- Two legs of a small rover hang from its body, one each side. This part ties them together, so that a side push on one wheel is shared by both.
- The legs' inner faces are parallel and 132 mm apart. Each leg is 8 mm thick, with a 3.4 mm clearance hole on the common line.
- That line runs 30 mm above the wheel axles and 2 mm nearer the rover's end. Round drive flanges of 20 mm radius surround the axles.
- Worst load: 30 N sideways at the ground, 188 mm below the top of the leg; this part acts 49 mm below the top.
- Two cables are tied along it, one from each leg.
- Vacuum, dust, wide temperature swings; the legs are aluminium, and so is the body, but insulating washers part them.
- 8 a year.

If the leg hinged freely at its top, the bar would carry 30 × 188 / 49 = 115 N, pushing or pulling. A plain 8 mm bar of aluminium 6061-T6 sees under 3 MPa from that, even round its threaded ends, and is nowhere near buckling over 132 mm. Its flat ends are screwed hard against the legs, so it also bends as they lean. If both legs hinged freely, each end would take about 30 × 188 / 2 = 2820 N mm. That is near 60 MPa, a quarter of the 240 MPa at which this alloy yields.

The diameter follows from the ends: an M3 thread in 8 mm leaves 2.5 mm of wall. Each end has 9.5 mm of thread, so an M3 × 16 screw through the 8 mm leg engages by 8 mm and does not bottom.

The length is faced to exactly 132 mm, because the end faces set the distance between the legs. The legs' tops are spaced by the body, which is aluminium too, but insulated from legs and bar. With 50 K between them, the bar's length is off by 132 × 0.0000236 × 50 = 0.16 mm, and each leg gives by 0.08 mm. It stays 6 mm clear of the drive flanges. The edges have a 0.3 mm chamfer, and the bar is anodised.

The part in CadQuery (millimetres):

```python
"""Cross bar. It lies along Z, which runs across the rover, from leg to leg; the origin is in its middle."""

import cadquery as cq

LEG_IN = 66
CROSS_BAR_D = 8
PITCH = {2: 0.4, 2.5: 0.45, 3: 0.5, 4: 0.7}


def tapped(body, end, d, depth):
    """Blind threads; the core hole goes three pitches further."""
    body = body.faces(end).workplane().hole(d, depth)
    return body.faces(end).workplane().hole(d - PITCH[d], depth + 3 * PITCH[d])


CROSS_BAR_THREAD = 9.5

bar = cq.Workplane("XY").circle(CROSS_BAR_D / 2).extrude(LEG_IN, both=True)
bar = bar.faces("<Z or >Z").edges().chamfer(0.3)
bar = tapped(bar, ">Z", 3, CROSS_BAR_THREAD)
bar = tapped(bar, "<Z", 3, CROSS_BAR_THREAD)

result = bar
```
